- Holds 50 closed test tubes, 12 x 75 mm, upright in a vortex mixer, and carries them to and from it.
- It stands loose on a foam pad, 305 x 178 mm, on the mixer's tray. Only friction and the pressure from above keep it there.
- A second pad of that size presses on the tubes' tops and holds them still. It must not touch the rack.
- The tray takes the rack, and with it the tubes' lower ends, round a 3.6 mm circle at up to 2,500 rpm. That is a sideways acceleration of 0.0018 x 261.8² = 123 m/s².
- Tubes go in and out by gloved hand.
- Rooms of 4 to 40 °C; washed with detergent.
- One per machine, 1,200 a year.

The tubes lean as they run: their lower ends move 1.8 mm off centre while their tops stand still. Over a 45 mm deep hole that is 1.8 x 45 / 75 = 1.1 mm, more than the 0.8 mm of play in a 12.8 mm hole. Foam gives way by the difference; a hard rack would pinch the tubes. Foam is also light, so it adds little pull and grips the pad under it.

The block is cut from foam strip, 241 x 140 x 51 mm, and the holes are bored on a mill. No mould is needed.

Ten by five holes at 23 x 26 mm leave at least 8 mm of foam between them, measured at the mouths. The holes are blind, with a 6 mm floor, so the tubes stay in when the rack is lifted. They stand 30 mm proud, which keeps the upper pad off the rack and gives fingers a hold. A 1 mm bevel at each mouth guides the tube in.

On the pad, 32 mm stays free at each end for the hands.

The model, in CadQuery:

```python
"""Rack."""

import cadquery as cq

RACK, RACK_HOLE, RACK_MOUTH, RACK_PITCH, RACK_COUNT = (241, 140, 51), 12.8, 14.8, (23, 26), (10, 5)
RACK_FLOOR = 6

result = (
    cq.Workplane("XY")
    .box(*RACK, centered=(True, True, False))
    .faces(">Z")
    .workplane(origin=(0, 0, RACK[2]))
    .rarray(*RACK_PITCH, *RACK_COUNT)  # for 12 x 75 test tubes
    .cskHole(RACK_HOLE, RACK_MOUTH, 90, depth=RACK[2] - RACK_FLOOR)
)
```
